Design the turning member of a small propane valve. Its own centre is the datum. With the valve open, x runs along the pipe and z up the stem.

- Two PTFE seats, at +x and -x, have spherical faces of 13 mm diameter. They touch from 3.25 to 5.1 mm radius about the pipe, and their front faces are at x = ±4. Each presses with about 250 N.
- The stem's tang is 2 mm thick along x, 6 mm wide along y, and reaches down to z = 4.8. It turns the part by 90° between open and shut.
- Open, the way through must match the seats' 6.5 mm bore.
- Shut, the gas must be able to push the part along the pipe onto the downstream seat.
- Nothing may cut the seats as it turns.
- Propane, outdoor temperatures, test pressure 150 kPa.
- 10,000 pieces a year.

The seats fix a 13 mm sphere. A 6.5 mm bore through it keeps the passage straight. Its two ends are cut flat, 11 mm apart, which sets the bore's edges back from the sphere. When the valve is shut, the bore's mouths face sideways and the seats' contact still clears them by about 0.7 mm.

The slot for the tang runs square to the bore. Once shut it lies along the pipe, so the ball can slide on the tang towards the downstream seat. It is 2.1 mm wide, which gives about 2° of play, and 7.4 mm long. Its ends stop 0.3 mm short of the seats' faces in the shut position, so it does not scrape the PTFE. The floor, at z = 4.5, clears the tang by 0.3 mm and leaves 1.25 mm of metal over the bore.

Brass C360 is turned to the sphere, drilled and slotted. Chrome plating then gives the hard, smooth surface that soft seats need.

The part in FreeCAD (millimetres):

```python
"""Ball."""

import FreeCAD as App
import Part
from FreeCAD import Vector

ball_d = 13
ball_l = 11
valve_bore = 6.5
slot_w, slot_l, slot_floor, slot_corner = 2.1, 7.4, 4.5, 0.8  # ends short of the seats; 2 degrees of play on the tang

slot = Part.makeBox(slot_w, slot_l, ball_d / 2, Vector(-slot_w / 2, -slot_l / 2, slot_floor))
upright = [e for e in slot.Edges if abs(e.tangentAt(e.FirstParameter).z) > 0.99]
slot = slot.makeFillet(slot_corner, upright)

ball = Part.makeSphere(ball_d / 2, Vector(0, 0, 0), Vector(-1, 0, 0))
ball = ball.common(Part.makeBox(ball_l, 2 * ball_d, 2 * ball_d, Vector(-ball_l / 2, -ball_d, -ball_d)))
ball = ball.cut(Part.makeCylinder(valve_bore / 2, ball_d, Vector(-ball_d / 2, 0, 0), Vector(1, 0, 0)))
ball = ball.cut(slot)

result = ball
Part.show(result)
```
